Design the bottom cover of a micro servo that slides into a 14 × 6.5 mm cut-out. Measured from the middle of its outer base, it meets a 13.5 × 6.2 mm case, 5.2 mm wide inside, at Z 4.1 mm. A 4.0 mm motor at X −2.415 ends at Z 0.6 and mustn't back out. A circuit board, 5.0 mm wide from X −1.1 to 6.15, has its underside at Z 4.4 and needs support along its edges from below.

A ribbon of three 0.55 mm wires leaves low at the +X end. It carries a bead 1.6 mm thick and 3.0 mm wide, which has to stop against the cover when the lead is pulled. One 0.8 mm screw comes down at (6.0, −2.3) to Z 2.0 and must hold in this piece. Another enters from below at (−6.0, 2.3), with a 1.65 mm head. The case has a 0.72 mm locating hole at (−6.0, −2.3). The line uses 200,000 a year.

The motor sets the floor: 0.5 mm thick, it leaves 0.1 mm under the motor's tail. The cover is injection moulded in PA6, which fills such walls.

Four ribs rise past the joint as tongues, up to Z 4.4, and bear on the board's edges. They taper by 5° there, so they find their way into the case. Together with a 0.7 mm peg, they locate the cover.

The lead leaves through a notch 2 mm wide and 2 mm high, open at the base corner, so the mould's cavity forms it without a slide. The 3.0 mm bead catches 0.5 mm on each side. The end wall bulges by 0.3 mm above the notch, which makes the cover 13.8 mm long and still passes the cut-out.

The upper screw forms 2.1 mm of thread in a 0.65 mm pilot hole. The corner under the other screw's head is sunk by 0.25 mm. The pin gate sits in a shallow dimple in the base, with a pad behind it that keeps the wall.

The model, in FreeCAD:

```python
"""Bottom cover."""

import math
import FreeCAD as App
import Part
from FreeCAD import Vector

CASE_L, CASE_W, CASE_H = 13.5, 6.2, 16.0
CASE_R, EDGE_R, DRAFT = 0.4, 0.3, 0.5
WALL, ROOM_R, FLOOR_R = 0.5, 0.2, 0.15
ROOM_L, ROOM_W = CASE_L - 2 * WALL, CASE_W - 2 * WALL
LOW_SEAM = 4.1
CORNER_X, CORNER_Y = 6.0, 2.3
TOP_SCREW_AT, BASE_SCREW_AT = (CORNER_X, -CORNER_Y), (-CORNER_X, CORNER_Y)
PEGS_AT = [(CORNER_X, CORNER_Y), (-CORNER_X, -CORNER_Y)]  # this cover's peg stands in the second of these corners
LOW_PEG_AT = PEGS_AT[1]  # with the tongues, it locates the bottom cover
PEG_D = 0.7
PEG_H = 1.0
COLUMN = 1.55  # side of the corner columns, from the outside
GATE_D, DIMPLE_DEPTH = 0.5, 0.2
PLAY = 0.05
LEAD_IN = 0.1
BULGE_W, BULGE_H = 3.6, 0.3
NOTCH_W, NOTCH_H, NOTCH_X = 2.0, 2.0, 6.05
BASE_DIMPLE_D, BASE_DIMPLE_X = 1.3, 3.9
SPOTFACE_D, SPOTFACE_DEPTH = 1.9, 0.25
RIB_L, RIB_REACH, RIBS_X = 1.2, 0.45, (1.5, 4.8)
TONGUE_L, TONGUE_DRAFT = 1.0, 5
BOARD_Z = 4.4
TOP_SCREW_L = 14.0
SCREW_CLEAR_D, SCREW_PILOT_D, PILOT_SPARE = 0.9, 0.65, 0.6


def arc_radius(width, height):
    return (width ** 2 / 4 + height ** 2) / (2 * height)


def draft_inset(height, angle):
    return height * math.tan(math.radians(angle))


def rounded_edges(points, radius, z, inset=0.0):
    """Edges of a right-angled, counterclockwise outline with rounded corners, moved inward by inset."""
    points = [Vector(x, y, z) for x, y in points]
    corners = []
    for i, point in enumerate(points):
        u = (point - points[i - 1]).normalize()
        v = (points[(i + 1) % len(points)] - point).normalize()
        turn = u.cross(v).z  # 1 at an outer corner, -1 at an inner one
        r = radius - turn * inset
        corner = point + (v - u) * (turn * inset)
        corners.append((corner - u * r, corner + (v - u) * (r * (1 - math.sqrt(0.5))), corner + v * r))
    edges = []
    for i, (start, middle, end) in enumerate(corners):
        edges.append(Part.Arc(start, middle, end).toShape())
        edges.append(Part.LineSegment(end, corners[(i + 1) % len(corners)][0]).toShape())
    return edges


def case_outline(z, inset):
    """The outside of the case, with the bulge on the +X end."""
    x, y = CASE_L / 2, CASE_W / 2
    edges = rounded_edges([(x, y), (-x, y), (-x, -y), (x, -y)], CASE_R, z, inset)
    edges.pop()  # the straight +X end
    end_x, end_y = x - inset, y - CASE_R
    bulge_r = arc_radius(BULGE_W, BULGE_H)
    center_x, r = x + BULGE_H - bulge_r, bulge_r - inset
    bulge_y = math.sqrt(r ** 2 - (end_x - center_x) ** 2)
    low, high = Vector(end_x, -bulge_y, z), Vector(end_x, bulge_y, z)
    edges.append(Part.LineSegment(Vector(end_x, -end_y, z), low).toShape())
    edges.append(Part.Arc(low, Vector(center_x + r, 0, z), high).toShape())
    edges.append(Part.LineSegment(high, Vector(end_x, end_y, z)).toShape())
    return Part.Wire(edges)


def room_outline(z, inset):
    """The inside of the case, with a column in each corner that has a screw or peg."""
    x, y = ROOM_L / 2, ROOM_W / 2
    column_x, column_y = CASE_L / 2 - COLUMN, CASE_W / 2 - COLUMN
    points = [
        (-column_x, -y), (column_x, -y), (column_x, -column_y), (x, -column_y), (x, y),
        (-column_x, y), (-column_x, column_y), (-x, column_y), (-x, -column_y), (-column_x, -column_y),
    ]
    return Part.Wire(rounded_edges(points, ROOM_R, z, inset))


def seat(d, depth):
    """A blind hole with a lead-in, from z = 0 downward."""
    profile = Part.makePolygon([
        Vector(0, 0, 0),
        Vector(d / 2 + LEAD_IN, 0, 0),
        Vector(d / 2, 0, -LEAD_IN),
        Vector(d / 2, 0, -depth),
        Vector(0, 0, -depth),
        Vector(0, 0, 0),
    ])
    return Part.Face(profile).revolve(Vector(0, 0, 0), Vector(0, 0, 1), 360)


def peg():
    post = Part.makeCylinder(PEG_D / 2, PEG_H)
    return post.makeChamfer(LEAD_IN, [e for e in post.Edges if e.BoundBox.ZMin > PEG_H / 2])


def rectangle(x, y, length, width, z):
    x0, x1 = x - length / 2, x + length / 2
    y0, y1 = y - width / 2, y + width / 2
    return Part.makePolygon([Vector(x0, y0, z), Vector(x1, y0, z), Vector(x1, y1, z), Vector(x0, y1, z), Vector(x0, y0, z)])


def ribs(length, outer_y, low_z, low_grow, high_z, high_grow):
    """Four ribs on the broad walls, under the margins of the board."""
    inner_y = ROOM_W / 2 - RIB_REACH
    width = outer_y - inner_y
    solids = []
    for x in RIBS_X:
        for side in (-1, 1):
            y = side * (inner_y + outer_y) / 2
            low = rectangle(x, y, length + 2 * low_grow, width + 2 * low_grow, low_z)
            high = rectangle(x, y, length + 2 * high_grow, width + 2 * high_grow, high_z)
            solids.append(Part.makeLoft([low, high], True, True))
    return solids


def lead_notch():
    """The way out for the lead, through the base corner of the +X end."""
    return Part.makeBox(CASE_L / 2 + 2 * BULGE_H - NOTCH_X, NOTCH_W, NOTCH_H, Vector(NOTCH_X, -NOTCH_W / 2, 0))


# the +X end bulges over the lead's notch
cover = Part.makeLoft([case_outline(0, draft_inset(LOW_SEAM, DRAFT)), case_outline(LOW_SEAM, 0)], True, True)
cover = cover.makeFillet(EDGE_R, [e for e in cover.Edges if abs(e.CenterOfMass.z) < 0.01])
room = Part.makeLoft([room_outline(WALL, draft_inset(LOW_SEAM - WALL, DRAFT)), room_outline(LOW_SEAM, 0)], True, True)
cover = cover.cut(room)
cover = cover.makeFillet(FLOOR_R, [e for e in cover.Edges if abs(e.CenterOfMass.z - WALL) < PLAY])

# ribs that rise into the case as tongues and bear on the board
cover = cover.multiFuse(
    ribs(RIB_L, (ROOM_W + WALL) / 2, WALL, draft_inset(LOW_SEAM - WALL, DRAFT), LOW_SEAM, 0)
).removeSplitter()
cover = cover.multiFuse(
    ribs(TONGUE_L, ROOM_W / 2 - PLAY, LOW_SEAM, 0, BOARD_Z, -draft_inset(BOARD_Z - LOW_SEAM, TONGUE_DRAFT))
).removeSplitter()

# peg, and pilot hole of the top screw
cover = cover.fuse(peg().translated(Vector(*LOW_PEG_AT, LOW_SEAM))).removeSplitter()
pilot = seat(SCREW_PILOT_D, TOP_SCREW_L - (CASE_H - LOW_SEAM) + PILOT_SPARE)
cover = cover.cut(pilot.translated(Vector(*TOP_SCREW_AT, LOW_SEAM)))
cover = cover.cut(lead_notch())

# the base screw's hole, and the corner that is sunk for its head
cover = cover.cut(Part.makeCylinder(SCREW_CLEAR_D / 2, LOW_SEAM, Vector(*BASE_SCREW_AT, 0)))
x0, x1 = BASE_SCREW_AT[0] - 1.5 * SPOTFACE_D, BASE_SCREW_AT[0] + SPOTFACE_D / 2
y0, y1 = BASE_SCREW_AT[1] - SPOTFACE_D / 2, BASE_SCREW_AT[1] + 1.5 * SPOTFACE_D
spotface = Part.Wire(rounded_edges([(x0, y0), (x1, y0), (x1, y1), (x0, y1)], SPOTFACE_D / 2, 0))
cover = cover.cut(Part.Face(spotface).extrude(Vector(0, 0, SPOTFACE_DEPTH)))

# sunk gate, with a pad behind it that keeps the wall
pad = Part.makeCone(BASE_DIMPLE_D / 2 + WALL, BASE_DIMPLE_D / 2, DIMPLE_DEPTH, Vector(BASE_DIMPLE_X, 0, WALL))
cover = cover.fuse(pad).removeSplitter()
dimple_at = Vector(BASE_DIMPLE_X, 0, 0)
cover = cover.cut(Part.makeCone(BASE_DIMPLE_D / 2, BASE_DIMPLE_D / 2 - LEAD_IN, DIMPLE_DEPTH, dimple_at))
cover = cover.fuse(Part.makeCylinder(GATE_D / 2, DIMPLE_DEPTH, dimple_at)).removeSplitter()

result = cover
Part.show(result)
```
